A small pan-tilt webcam turns on a flat outer-rotor motor. This part holds the motor's stator and bearings under the turntable floor. Heights run from the floor's underside (0) toward the rotor.

- Floor: 1.5 mm thick, centre hole 12 mm, three 1.8 mm holes on a 17 mm circle for M1.6 × 4 screws from the far side.
- Two ball bearings, 6 × 10 × 3 mm, at heights 1 to 4 and 7.9 to 10.9. A wave washer needs a 0.2 mm gap behind the first one's outer ring, which must slide.
- Stator: bore 11.6 mm, from 6.1 to 10.1.
- Sensor board: 0.8 mm thick, bore 12.3 mm, lying at height 3.
- The rotor's flange begins at 11.3 and must not touch this part.
- Loads: 50 N toward the rotor, 5.1 mm off the axis; separately, 82 N sideways at height 3.3, or 0.9 N·m that tilts the part against the shaft.
- Indoor use. 100,000 a year.

Both bearings must share one axis, so the seat is turned from 6061-T6 bar and both bores are finished in one chucking. They are 10.01 mm, which lets the outer rings slide under the washer. A shoulder with an 8.5 mm hole stands between them, from 4.2 to 7.9. It takes the 50 N directly on the rotor-side bearing and leaves the washer its 0.2 mm.

The bearings' centres are 6.9 mm apart, so the 0.9 N·m puts 900 / 6.9 = 130 N on each, more than the sideways 82 N does.

Outside, an 11.96 mm pilot, 1.2 mm long, centres the seat in the floor. The 21 mm flange is 3 mm thick, so a 4 mm screw gets 2.5 mm of thread after the floor. Above it, a 0.3 mm step at 6.1 sets the stator's height, and the 11.57 mm tower leaves room for adhesive. The tower ends at 10.9, 0.4 mm short of the rotor's flange.

The part in build123d (millimetres):

```python
"""Pan seat."""

import math
from types import SimpleNamespace
from build123d import *

PAN = SimpleNamespace(stator=22.5, flange=21, pilot=12, nose=1.2, low=1, screws=17, hub=16, hub_pilot=8, hub_screws=12, board=26.2, lead=12.5, cut=None)
BEARING_D = 10
BEARING_W = 3
SEAT_PLAY = 0.01
SEAT_FLANGE, SEAT_TOP, SEAT_WALL, SEAT_STEP, SEAT_SHOULDER = 3, 10.9, 0.8, 0.3, 0.75
STATOR_Z = 6.1
WAVE_H = 0.2
BOND = 0.03  # play of a bonded seat
LEAD_IN = 0.3
LEAD_HOLE = 1.8
TOWER_R = BEARING_D / 2 + SEAT_WALL
LOW = (Align.CENTER, Align.CENTER, Align.MIN)
CUT = Mode.SUBTRACT


def tan(degrees):
    return math.tan(math.radians(degrees))


def polar(r, degrees):
    return r * math.cos(math.radians(degrees)), r * math.sin(math.radians(degrees))


def three(d):
    """Three screws on a pitch circle of diameter d."""
    return [polar(d / 2, a) for a in (0, 120, 240)]


def profile(*points):
    """A half section through corners (r, z), or (r, z, radius) where one is rounded."""
    with BuildSketch(Plane.XZ) as half:
        Polygon(*[p[:2] for p in points], align=None)
        for r, z, radius in (p for p in points if len(p) == 3):
            fillet(half.vertices().sort_by_distance((r, z, 0))[0], radius)
    return half.sketch


def peg(r, root, tip, draft=0.0, mode=Mode.ADD):
    """A boss, or a hole, of radius r at its root, which narrows by the draft toward its tip."""
    high = abs(tip - root)
    with Locations((0, 0, min(root, tip))):
        if draft:
            radii = (r, r - high * tan(draft))
            Cone(*(radii if tip > root else radii[::-1]), high, align=LOW, mode=mode)
        else:
            Cylinder(r, high, align=LOW, mode=mode)


def seat_outside(m):
    """Corners (r, z) from the pilot's end to the tower's."""
    pilot, flange, tower = m.pilot / 2 - 0.02, m.flange / 2, TOWER_R - BOND / 2
    return [(pilot - LEAD_IN, -m.nose), (pilot, LEAD_IN - m.nose), (pilot, 0), (flange, 0), (flange, SEAT_FLANGE), (tower + SEAT_STEP, SEAT_FLANGE), (tower + SEAT_STEP, STATOR_Z), (tower, STATOR_Z),
            (tower, SEAT_TOP - LEAD_IN), (tower - 0.2, SEAT_TOP)]


def seat_bores(m):
    """Corners (r, z) of the upper and the lower bearing's bore, each from its mouth to the shoulder between them."""
    r = (BEARING_D + SEAT_PLAY) / 2
    bore = lambda mouth, way, floor: [(r + 0.2, mouth), (r, mouth + way * LEAD_IN), (r, floor), (BEARING_D / 2 - SEAT_SHOULDER, floor)]
    return bore(SEAT_TOP, -1, SEAT_TOP - BEARING_W), bore(-m.nose, 1, m.low + BEARING_W + WAVE_H)


def lead_holes(m):
    """Where the lead passes through the seat's flange, if it doesn't pass outside it."""
    return [(-m.lead, 0)] * (m.lead < m.flange / 2)


m = PAN

upper, lower = seat_bores(m)
with BuildPart() as seat:
    revolve(profile(*seat_outside(m), *upper, *lower[::-1]), Axis.Z)
    with Locations(*three(m.screws)):
        peg(0.8, 0, SEAT_FLANGE, mode=CUT)  # M1.6
    for place in lead_holes(m):
        with Locations(place):
            peg(LEAD_HOLE / 2, 0, SEAT_FLANGE, mode=CUT)

result = seat.part
```
